- Handle arm for a harrow's screw jack. Datum: where the hinge axis crosses the upright screw's axis.
- Hinge: a horizontal 11.3 mm hole through a 21 mm round hub. The arm swings in it, to hang beside the jack when not in use, and must not fall out.
- Stop: a fixed 12 mm pin, parallel to the hinge and 26 mm below it, reaching 26 mm out from the screw's axis. It holds the arm level.
- Grip: stands upright at the arm's end, 32 mm across, 12.2 mm bore. It turns between two washers 54.6 mm apart, under an M12 lock nut 14.4 mm high.
- Two posts stand with their near faces 155 mm from the screw's axis. Their tops come up to 27 mm below the hinge, and the hand must pass over them.
- Loads: 50 N turning, 300 N if someone leans on the grip.
- Outdoors. 1,000 a year.

One bent rod makes hinge, arm and spindle with no welds. It is 11 mm S355, which passes the 11.3 mm hole but is slightly thick to roll an M12 thread on, so the spindle's end is first turned down to 10.8 mm.

The rod leaves the hub, drops to a knee that rests on the stop pin, and runs out level for 121.5 mm. The grip's axis is then 134 mm from the screw's, and its outside at 150 mm passes inside the posts. The spindle rises 84 mm, so the hand stays above their tops. The last 20 mm are threaded.

Leaning is the worst load. The arm bends over the pin, about 124 mm from the grip: 300 × 124 / 131 mm³ = 284 MPa, under the 355 MPa yield but not by much.

All bends share a 13 mm centreline radius, so one bending tool does them. The tail is upset to a 13 mm head once it is through the hub, which keeps the arm in. The rod is zinc plated.

The part in FreeCAD (millimetres):

```python
"""Crank. It swings about the y axis; the arm points to -x and the spindle up."""

import FreeCAD as App
import Part
from FreeCAD import Vector
from math import cos, radians, sin, tan

ROD = 11
CRANK_OUT, CRANK_ARM, CRANK_SPINDLE, CRANK_R = 22, 121.5, 84, 13
CRANK_LEG, KNEE = 26.5, 65  # the knee lies on the stop pin and holds the arm level, the hand above the posts: no droop
CRANK_TAIL = 15
CRANK_HEAD = 13
CRANK_HEAD_H = 3
CRANK_THREAD = 20
CRANK_KNEE = Vector(-CRANK_LEG * cos(radians(KNEE)), CRANK_OUT, -CRANK_LEG * sin(radians(KNEE)))
CRANK_ELBOW = CRANK_KNEE + Vector(-CRANK_ARM, 0, 0)


def rounded_path(points, radius):
    """Wire through the points, with an arc of the given radius at each corner."""
    edges = []
    last = points[0]
    for before, corner, after in zip(points, points[1:], points[2:]):
        u = (before - corner).normalize()
        v = (after - corner).normalize()
        half = u.getAngle(v) / 2
        start = corner + u * (radius / tan(half))
        end = corner + v * (radius / tan(half))
        middle = corner + (u + v).normalize() * (radius / sin(half) - radius)
        edges.append(Part.LineSegment(last, start).toShape())
        edges.append(Part.Arc(start, middle, end).toShape())
        last = end
    edges.append(Part.LineSegment(last, points[-1]).toShape())
    return Part.Wire(edges)


tail = Vector(0, -CRANK_TAIL, 0)
tip = CRANK_ELBOW + Vector(0, 0, CRANK_SPINDLE)
path = rounded_path([tail, Vector(0, CRANK_OUT, 0), CRANK_KNEE, CRANK_ELBOW, tip], CRANK_R)

profile = Part.Wire([Part.makeCircle(ROD / 2, tail, Vector(0, 1, 0))])
rod = path.makePipeShell([profile], True, False, 1)
head = Part.makeCylinder(CRANK_HEAD / 2, CRANK_HEAD_H, tail, Vector(0, 1, 0))
thread = Part.makeCylinder(12 / 2, CRANK_THREAD, tip, Vector(0, 0, -1))

result = rod.fuse(head).fuse(thread).removeSplitter()
Part.show(result)
```
